This is the wider of two crossing links in a surgical arm's scissor linkage. Positions run along the link from its middle pivot, with the end pivots at −165 and +165 mm.

- Middle: a crossing link, 26 mm wide and 50 mm deep, passes through this one at angles from 28° to 84°. A 10 mm rod runs through the pivot midway between them, held in a disc of 80 mm diameter and 14 mm width that is centred on the pivot.
- Lower end (−165): a 14 mm wide link turns inside.
- Upper end (+165): the 14 mm wide tongue of a 38 mm wide link turns inside, its shoulders 27 mm from the pivot, on a 15 mm pin with 17 mm heads, 2 mm thick, held in this link.
- Lower and middle pivots: flanged bearings, 15 × 24 × 5 mm with 26 × 1.1 mm flanges, sit in this link.
- Forks with 40 mm openings straddle it at those two pivots, with 1 mm spacers.
- Bending at the middle: up to 50 N m.
- Ten a year.

The 40 mm forks and their spacers allow 38 mm of width, and a 28 mm window for the crossing link leaves two 5 mm cheeks. At the middle pivot these are 50 mm deep with a 24 mm bore. Their second moment is about 92,000 mm⁴, so 50 N m gives 14 MPa. Room therefore governs the shape.

When the links close to 28°, the crossing one overlaps this one for 25/tan 14° = 100 mm from the pivot. A window that long would cut away the webs joining the cheeks. Instead the window ends at 44 mm, 4 mm clear of the rod's disc, and the webs beyond slope away on the side where the crossing link comes down, with about 2 mm to spare on the upper one.

Beyond the webs the slots narrow to 16 mm for the 14 mm link and tongue, with 11 mm cheeks. The link is milled from 7075-T6. The bearing flanges and pin heads are sunk, and pockets lighten one cheek and one web.

CAD program (CadQuery, mm):

```python
"""Outer scissor."""

import cadquery as cq

LINK = 165
DEPTH = 50  # of this link and the crossing one
NARROW = 14
MIDDLE = 26
WIDE = 38
SHIM = 1
CORNER = 5  # inside corners of the window and slots
LEAD, SMALL_LEAD = 0.5, 0.3  # lead-in chamfers
TIGHT = -0.02
OUTER_WINDOW, OUTER_WEBS = 44, ((-128, -85), (44, 91))  # outer scissor: half window, webs
RAMP_OUTER_UP, RAMP_OUTER_DOWN = ((44, -7), (110, 25)), ((-44, 7), (-125, -25))
PIN_D, HEAD_D, HEAD_T = 15, 17, 2
PIVOT_BEARING = (PIN_D, 24, 5)  # F6802
FLANGE_D, FLANGE_T = 26, 1.1
FLANGE_SEAT = FLANGE_D + 0.4
HEAD_SEAT = HEAD_D + 0.4


def seat(width, d, recess):
    """A bore through a link, with a lead-in on each face, behind a recess (diameter, depth)."""
    r = d / 2
    top = width / 2 - recess[1]
    half = [
        (0, width / 2),
        (recess[0] / 2, width / 2),
        (recess[0] / 2, top),
        (r + SMALL_LEAD, top),
        (r, top - SMALL_LEAD),
    ]
    points = half + [(x, -z) for x, z in reversed(half)]
    return cq.Workplane("XZ").polyline(points).close().revolve(360, (0, 0, 0), (0, 1, 0))


def bearing_seat(width):
    return seat(width, PIVOT_BEARING[1] + TIGHT, (FLANGE_SEAT, FLANGE_T))


def pin_seat(width):
    return seat(width, PIN_D, (HEAD_SEAT, HEAD_T))


def link_blank(start, end, width):
    """A round-ended bar along X between two pivots, with a lead-in round both faces."""
    return (
        cq.Workplane("XY")
        .center((start + end) / 2, 0)
        .slot2D(end - start + DEPTH, DEPTH)
        .extrude(width / 2, both=True)
        .faces("|Z")
        .edges()
        .chamfer(LEAD)
    )


def slot(start, end, width):
    """A slot through the depth of a link."""
    return (
        cq.Workplane("XY")
        .box(end - start, 2 * DEPTH, width)
        .edges("|Y")
        .fillet(CORNER)
        .translate(((start + end) / 2, 0, 0))
    )


def ramp(ends, width, before=8):
    """What lies over a sloping floor between the cheeks; it starts a little before its low end."""
    low, high = cq.Vector(*ends[0]), cq.Vector(*ends[1])
    start = low - (high - low).normalized() * before
    return (
        cq.Workplane("XY")
        .polyline([(start.x, start.y), (high.x, high.y), (start.x, high.y)])
        .close()
        .extrude(width / 2, both=True)
    )


def pocket(x0, x1, y0, y1, z0, z1, radius=6):
    return (
        cq.Workplane("XY")
        .box(x1 - x0, y1 - y0, z1 - z0, centered=False)
        .edges("|Z")
        .fillet(radius)
        .translate((x0, y0, z0))
    )


FREE = DEPTH  # how far a slot runs out past a pivot

(a, b), (_, d) = OUTER_WEBS
link = link_blank(-LINK, LINK, WIDE)
link = link.cut(slot(-OUTER_WINDOW, OUTER_WINDOW, MIDDLE + 2 * SHIM))
for start, end in ((-LINK - FREE, a), (b, 0), (d, LINK + FREE)):
    link = link.cut(slot(start, end, NARROW + 2 * SHIM))
for ends in (RAMP_OUTER_UP, RAMP_OUTER_DOWN):
    link = link.cut(ramp(ends, MIDDLE + 2 * SHIM))
for x in (-LINK, 0):
    link = link.cut(bearing_seat(WIDE).translate((x, 0, 0)))
link = link.cut(pin_seat(WIDE).translate((LINK, 0, 0)))
link = link.cut(pocket(d + 18, LINK - 16, -20, 20, -WIDE / 2, -WIDE / 2 + 7))
link = link.cut(pocket(a + 4, b - 4, -10, 21, -WIDE / 2, WIDE / 2 - 8))

result = link
```
